This plate joins the front ends of a cleaning robot's two rails and carries the front caster, which loads it with up to 330 N on a ramp; 3,000 a year. From the caster's swivel axis, the rails' flanges lie on top with M5 threads at ±124 mm, level with the axis and 34 behind; the caster takes M5 screws at ±23 and ±23, two roller brackets below M4 at ±81, 21 and 31 ahead, and a lidar bracket above M4 at ±47. Brush motors stand on top at ±176, 8 behind, each with a 12 mm boss and three M3 threads on a 31 mm circle, and leads in 11 mm grommets pass at ±48, 31 ahead, and 100 to the right, 29 ahead; the front cover's inside is 53 mm ahead, or 44 at ±140, and a moving unit passes 50 behind.

Everything here bolts to one level, so a flat plate does the job without a fold. It is laser-cut from mild steel S235 and powder-coated against splashes.

The thickness follows from the caster. The plate spans the rails' screws, so at the caster's own screws the moment is 165 N x 101 mm = 16.7 N m. The plate is 86 mm deep there, 75 without the two holes. At 3 mm thick the stress is 148 MPa, against a yield of 235. At 2 mm it would be 333 MPa, and the plate would bend for good.

The outline is 404 mm wide to take in both brush motors, and its front corners are cut back to follow the bowed cover. The lidar's feet screw into threads in the plate itself, so they need no nuts. All the other screws pass through clearance holes into threads of the neighbours.

CAD program (OpenSCAD, mm):

```openscad
// Nose plate, placed as in the robot: the caster's swivel axis is at x = 0, y = -230;
// -y is ahead, +x is left, and z is the height above the floor.

$fn = 96;

SIDES = [1, -1];
// clearance holes; a tapped hole is drawn at its major diameter
CLEAR_3 = 3.4;
CLEAR_4 = 4.5;
CLEAR_5 = 5.5;
BUMPER_LEAD_X = -100;
LIDAR_Y = -230;
PLATE = 3;
NOSE_Z = 72;
NOSE_SCREWS = [for (s = SIDES, y = [-230, -196]) [s * 124, y]];
CASTER_Y = -230;
CASTER_SCREWS = [for (u = SIDES, v = SIDES) [u * 23, CASTER_Y + v * 23]];
KERB_X = 65;
KERB_Y = -256;
BRUSH_X = 176;
BRUSH_Y = -222;
NOSE_WAYS = [[48, -261], [-48, -261], [BUMPER_LEAD_X, -259]];
GROMMET_HOLE = 11;

KERB_SCREWS = [for (s = SIDES, v = [-5, 5]) [s * (KERB_X + 16), KERB_Y + v]];
LIDAR_FEET = [for (s = SIDES) [s * 47, LIDAR_Y]];
GEARMOTOR_SCREWS = ring(3, 31, 90);

function ring(count, d, first = 0) =
    [for (k = [0 : count - 1]) let (a = first + k * 360 / count) d / 2 * [cos(a), sin(a)]];

function unit(v) = v / norm(v);

// The arc of radius r at corner p of a convex, counterclockwise outline.
function corner_arc(before, p, after, r, steps = 24) =
    let (
        a = unit(before - p),
        b = unit(after - p),
        half = acos(a * b) / 2,
        centre = p + unit(a + b) * r / sin(half),
        start = atan2(a.x, -a.y),
        sweep = 180 - 2 * half
    )
    [for (i = [0 : steps])
        let (t = start + sweep * i / steps)
        centre + r * [cos(t), sin(t)]];

// A closed outline through [x, y, radius].
module outline(corners) {
    n = len(corners);
    xy = [for (c = corners) [c.x, c.y]];
    polygon([
        for (k = [0 : n - 1])
            each corner_arc(xy[(k + n - 1) % n], xy[k], xy[(k + 1) % n], corners[k][2])
    ]);
}

module holes(spots, d) {
    for (at = spots)
        translate(at) circle(d = d);
}

translate([0, 0, NOSE_Z])
    linear_extrude(PLATE)
        difference() {
            outline([
                [-202, -184, 8], [-202, -250, 20], [-140, -270, 40],
                [140, -270, 40], [202, -250, 20], [202, -184, 8]
            ]);
            holes(concat(NOSE_SCREWS, CASTER_SCREWS), CLEAR_5);
            holes(KERB_SCREWS, CLEAR_4);
            holes(LIDAR_FEET, 4);
            holes(NOSE_WAYS, GROMMET_HOLE);
            for (s = SIDES)
                translate([s * BRUSH_X, BRUSH_Y]) {
                    circle(d = 12.4);
                    holes(GEARMOTOR_SCREWS, CLEAR_3);
                }
        }
```
